- This part holds a small gearmotor and the middle of a latch shaft on a tote gripper, and sets the distance between their gears.
- Datum: the shaft's axis; y runs level toward the motor, z up.
- Shaft: 10 diameter, in a bronze bush 12 outside and 12 long.
- Gears: module 1, with 18 teeth on the motor and 22 on the shaft. They run 1 mm off the face opposite the motor.
- Motor: 28 diameter, pilot boss 12, two M3 threads 11 above and below its axis.
- Gripper plate: its top lies at z = −17; M4 screws come up through it at y = 12 and 37.
- Load: the motor's 2 N m peak, 222 N at the teeth.
- Room: up to z = 20.
- Dusty shaft, indoors. The yearly need is 800.

What matters is the gear centre distance: (18 + 22) / 2 = 20 mm at module 1. Both 12 mm bores, for the bush and the motor's pilot, are reamed in one jig, so no adjustment is needed at assembly.

The block is sawn from 6061-T6 flat bar, 12 mm thick to match the bush, 32 high and 54 long. It stands on the plate and covers the motor's whole 28 mm face. The bores leave 8 mm of metal between them. The 222 N at the teeth, with the gears' separating force, makes about 236 N on the bush, or 2 MPa over 10 by 12 mm.

The gears run only 1 mm off the face, so the motor's two screws are countersunk there.

The M4 threads in the foot are blind, 8 mm deep. At y = 12 and 37 they pass on either side of the lower motor screw, which sits at y = 20.

CAD program (FreeCAD, mm):

```python
"""Latch motor block. The origin is on the shaft's axis, midway through the thickness; y runs away from the motor here, so the brief's y = 12, 20 and 37 are -12, -20 and -37."""

import FreeCAD as App
import Part
from FreeCAD import Vector

Z = Vector(0, 0, 1)
NX = Vector(-1, 0, 0)
PITCH = {3: 0.5, 4: 0.7, 5: 0.8, 6: 1.0, 8: 1.25, 16: 2.0}
CLEAR = {3: 3.4, 4: 4.5, 5: 5.5, 6: 6.6, 8: 9.0, 16: 16.5}
SINK = {3: 6.8, 4: 9.0, 5: 11.2}  # ISO 10642 heads
SHEET = 3
LATCH_H = 20
LATCH_BLOCK = (12, 32)
MOTOR_FEET = (-12, -37)
MODULE = 1
PINION_TEETH = 18
GEAR_TEETH = 22
GEAR_CENTRES = MODULE * (PINION_TEETH + GEAR_TEETH) / 2


def block(xs, ys, zs):
    return Part.makeBox(xs[1] - xs[0], ys[1] - ys[0], zs[1] - zs[0], Vector(xs[0], ys[0], zs[0]))


def drilled(points, way, d, depth, sink=0):
    tools = []
    for at in points:
        r = d / 2
        tools.append(Part.makeCylinder(r, depth, Vector(*at), way))
        if sink:
            tools.append(Part.makeCone(sink / 2, r, sink / 2 - r, Vector(*at), way))
    return tools


def sunk(points, way, size, depth):
    return drilled(points, way, CLEAR[size], depth, SINK[size])


def tapped(points, way, size, depth):
    """Blind threads; a blind thread has three pitches of drilled hole under it."""
    core = round(size - PITCH[size], 1) / 2
    floor = depth + 3 * PITCH[size]
    tools = drilled(points, way, size, depth)
    for at in points:
        tools.append(Part.makeCylinder(core, floor, Vector(*at), way))
        tools.append(Part.makeCone(core, 0, 0.6 * core, Vector(*at) + way * floor, way))
    return tools


BUSH_D = 12
LATCH_BASE = SHEET - LATCH_H
MOTOR_BLOCK_Y = (-45, 9)
GEARMOTOR_SCREW_Z, GEARMOTOR_PILOT = (11, -11), 12
BUSH_HOLE = drilled([(LATCH_BLOCK[0] / 2, 0, 0)], NX, BUSH_D, LATCH_BLOCK[0], BUSH_D + 0.8)
MOTOR_BLOCK_HOLES = [*BUSH_HOLE, *tapped([(0, y, LATCH_BASE) for y in MOTOR_FEET], Z, 4, 8),
                     *drilled([(LATCH_BLOCK[0] / 2, -GEAR_CENTRES, 0)], NX, GEARMOTOR_PILOT, LATCH_BLOCK[0]),
                     *sunk([(LATCH_BLOCK[0] / 2, -GEAR_CENTRES, z) for z in GEARMOTOR_SCREW_Z], NX, 3, LATCH_BLOCK[0])]

support = block((-LATCH_BLOCK[0] / 2, LATCH_BLOCK[0] / 2), MOTOR_BLOCK_Y, (LATCH_BASE, LATCH_BASE + LATCH_BLOCK[1]))
for hole in MOTOR_BLOCK_HOLES:
    support = support.cut(hole)

result = support.removeSplitter()
Part.show(result)
```
